- Keeps up to four flat servo leads on the outside of a moving robot arm or leg link, free to slide lengthwise as the joints bend.
- Leads: three wires side by side, 3.3 × 1.1 mm, with plugs too big to thread through. They must go in and come out sideways.
- Datum: the link's outer face at a 1.6 mm pilot hole. The link is 17 wide and the leads run along it.
- Round the pilot is a pocket, 9.8 along the link by 12.6 across and 1.5 deep. Its floor is an open lattice: a 3.8 square round the pilot, held by four ribs 1.5 wide. The pilot goes 4 deep from the pocket's floor and comes out at the link's inner face. The screw must not stand out there, as the screw heads on a servo pass 0.5 away.
- A 2 × 8 tapping screw is used, head 3.8 diameter.
- Load: a few newtons of tug from a snagged lead.
- Quantity: 15,000 a year.

With one screw in the middle of the link, a mushroom shape is natural: a central post and a roof, with a lane for leads on each side.

Each lane is 3.8 mm wide between post and lip, and 4.6 mm high. That takes two leads, one on the other, with room to slide. The lips hang from the roof's edges and stop 1.3 mm above the link, so a 1.1 mm lead slips in flat from the side while its plug stays outside.

The post is 6.8 mm across and stands in the pocket. A sunk well leaves 4 mm under the screw head, and the other 4 mm of the screw fills the pilot.

The roof is 16 × 17 mm and 1.4 mm thick, with rounded corners that will not catch the leads. At 15,000 a year it is moulded in PA6-GF30, parted under the roof so that the lips need no slides.

The part in CadQuery (millimetres):

```python
"""Cable guide. A roof on a post; leads slip in under its lips. z = 0 is the arm's outer face."""

import cadquery as cq

CLEAR_2 = 2.4
WELL_D = 4.3  # takes the head of a 2 mm screw
DRAFT = 1.0
ARM_W = 17.0
LATTICE_SUNK = 1.5
GUIDE_GAP, GUIDE_ROOF, GUIDE_ENDS, GUIDE_FLOOR = 4.6, 1.4, (-9.0, 7.0), 2.5


def at_z(z):
    return cq.Workplane("XY", origin=(0, 0, z))


top, middle, length = GUIDE_GAP + GUIDE_ROOF, sum(GUIDE_ENDS) / 2, GUIDE_ENDS[1] - GUIDE_ENDS[0]

roof = (
    at_z(GUIDE_GAP)
    .center(middle, 0)
    .placeSketch(cq.Sketch().rect(length, ARM_W).vertices().fillet(2))
    .extrude(GUIDE_ROOF, taper=10)
)
lips = (
    at_z(GUIDE_GAP)
    .pushPoints([(middle, ARM_W / 2 - 0.65), (middle, 0.65 - ARM_W / 2)])
    .rect(length - 4, 1.3)
    .extrude(1.3 - GUIDE_GAP, taper=DRAFT)
)
post = at_z(GUIDE_GAP).circle(6.8 / 2).extrude(-LATTICE_SUNK - GUIDE_GAP, taper=DRAFT)
clearance = at_z(-LATTICE_SUNK).circle(CLEAR_2 / 2).extrude(top + LATTICE_SUNK)
well = at_z(top).circle(WELL_D / 2).extrude(GUIDE_FLOOR - top, taper=DRAFT)

result = roof.union(lips).union(post).cut(clearance).cut(well)
```
